Three insulated motor wires pass through a milled slot in an aluminium housing and are soldered to a board just inside. Vibration would rub them on the slot's edges and work the joints.

What is needed:
- a part that sits in the slot, 15 x 4 mm with round ends, where the wall is 3.4 mm thick at the middle;
- nothing proud of the outer face, as a gasket lies there;
- ways for three wires, each 1.8 mm across, side by side at 5.5 mm pitch, the middle one on the slot's centre;
- wires held still, and the part staying put with no other fastening;
- service up to about 105 C, in a dry chamber.

The yearly need is 20,000.

Holding wires still and staying in a plain slot both call for something that can be squeezed, so the bush is NBR. It is 15.3 x 4.3 mm, 0.3 mm over the slot each way. Pressing it in grips the aluminium and also closes its holes on the wires, which are moulded at the wires' own 1.8 mm.

It is moulded 3 mm thick, but rubber keeps its volume: with the wires in, the slot squeezes its section from 54.2 to 48.9 mm², and it grows to about 3.3 mm deep on average. That still fits the 3.4 mm wall, with barely 0.1 mm to spare, so it is pressed in until nothing stands proud outside. The three holes sit at 5.5 mm pitch and leave 1.25 mm of rubber at the sides and ends. Such webs are thinner than the part is deep and would lean and tear under a cutting die, so it is moulded. The highest temperature is near NBR's limit, and hardening over time is to be tested.

CAD program (build123d, mm):

```python
"""Core bush. Squeezed into the housing's slot; it keeps the phase cores off its edges and holds them still above their pads."""

from build123d import *

CUT = Mode.SUBTRACT
PHASE_PADS = {"U": 106, "V": 90, "W": 74}
CORE_PITCH = 5.5
WIRE_SLOT = (15, 4)
BUSH_T = 3
BUSH_FIT = 0.3
CORE_D = 1.8

with BuildPart() as p:
    with BuildSketch():
        SlotOverall(*(size + BUSH_FIT for size in WIRE_SLOT))
        with GridLocations(CORE_PITCH, 1, len(PHASE_PADS), 1):
            Circle(CORE_D / 2, mode=CUT)
    extrude(amount=BUSH_T)

result = p.part
```
